We need a part that holds a carbon propeller down on its motor. The propeller's hub is 20 mm across and 4.5 mm thick, with a flat top. Two M3 screws, 12 mm long, pass through it at 6 mm either side of the shaft's axis into threads 6.5 mm deep in the motor. The motor's shaft ends 1 mm below the hub's top.

Thrust pulls the propeller up, away from the motor, with up to 23 N, and the motor turns it with up to 0.5 N m at 7,500 rpm at most. The screw heads are 5.7 mm across and must not dig into the carbon. Imbalance shakes the camera, so keep the part symmetrical. Users take it off to change a propeller. Outdoor use; 360 a year.

Thrust lifts the propeller off its seat, so this part and its two screws carry all of it. The load is small. What matters is spreading the pressure of two small heads over the carbon hub.

A plain disc does that: 20 mm across like the hub, and 2 mm thick. With the 4.5 mm hub the screws grip 6.5 mm, which leaves 5.5 mm of their 12 in the motor's thread, short of its bottom. A thicker disc would take thread away. The heads reach 8.85 mm from the axis, inside the 0.6 mm chamfer on the top edge, so they sit wholly on flat metal. The shaft ends below the hub's top, so the disc needs no centre hole.

I turn it from 6061 bar, which keeps it round and balanced about the axis, then drill the two 3.4 mm holes in a jig.

CAD program (FreeCAD, mm):

```python
"""Propeller cap."""

import FreeCAD as App
import Part
from FreeCAD import Vector

M2, M25, M3, M4 = 2, 2.5, 3, 4
CLEAR = {M2: 2.4, M25: 2.9, M3: 3.4, M4: 4.5}
LEAD_IN = 0.3
PROP_HUB_D = 20
PROP_HOLES = 12
PROP_CAP_T = 2
PROP_SCREWS = [(PROP_HOLES / 2, 0), (-PROP_HOLES / 2, 0)]

cap = Part.makeCylinder(PROP_HUB_D / 2, PROP_CAP_T)
top_edges = [e for e in cap.Edges if abs(e.CenterOfMass.z - PROP_CAP_T) < 1e-6]
cap = cap.makeChamfer(2 * LEAD_IN, top_edges)
for x, y in PROP_SCREWS:
    cap = cap.cut(Part.makeCylinder(CLEAR[M3] / 2, PROP_CAP_T + 2, Vector(x, y, -1)))

result = cap
Part.show(result)
```
